- Passes a lock nut's clamping force to the inner ring of a screw's bearing.
- Measured outward from the bearing's face: the shaft is 12 mm in diameter and threaded M12 × 1 from 1 mm to 12 mm.
- Inner ring: 12 mm bore, 17.1 mm outside. The ring around it stands still.
- A fixed retainer with a 23 mm bore surrounds the shaft out to 6.3 mm.
- Lock nut: 22 mm in diameter, 8 mm long, with spanner slots in its outer 4.5 mm that must be reachable.
- Thrust up to 2150 N, besides the nut's own clamping force; turns at 1560 rpm.
- 1000 a year.

The length is the real choice. The nut needs its whole 8 mm on a thread that ends at 12 mm, so the spacer can be 4 mm at most. Its spanner slots must begin beyond the retainer at 6.3 mm, so it needs at least 2.8 mm. At 3.5 mm the slots start 0.7 mm outside the retainer and 0.5 mm of thread is left over.

The outside is 17 mm, just under the inner ring's 17.1 mm, so it cannot touch the ring that stands still. The bore of 12.1 mm slides over the thread.

Inside its 0.3 mm chamfers the end face is 85 mm², so peak thrust adds 2150 / 85 = 25 MPa, little for C45. It is turned from bar with both faces parallel, since a skew face would tilt the nut and bend the shaft, and then blackened.

The model, in FreeCAD:

```python
"""Spacer."""

import FreeCAD as App
import Part
from FreeCAD import Vector

EDGE_BREAK = 0.3
SPACER_PLAY = 0.1
FIXED_BORE = 12
SPACER_D, SPACER_L = 17, 3.5
outside = SPACER_D
bore = FIXED_BORE + SPACER_PLAY
width = SPACER_L

part = Part.makeCylinder(outside / 2, width)
part = part.cut(Part.makeCylinder(bore / 2, width + 2, Vector(0, 0, -1)))
rims = [e for e in part.Edges if isinstance(e.Curve, Part.Circle)]
part = part.makeChamfer(EDGE_BREAK, rims)

result = part
Part.show(result)
```
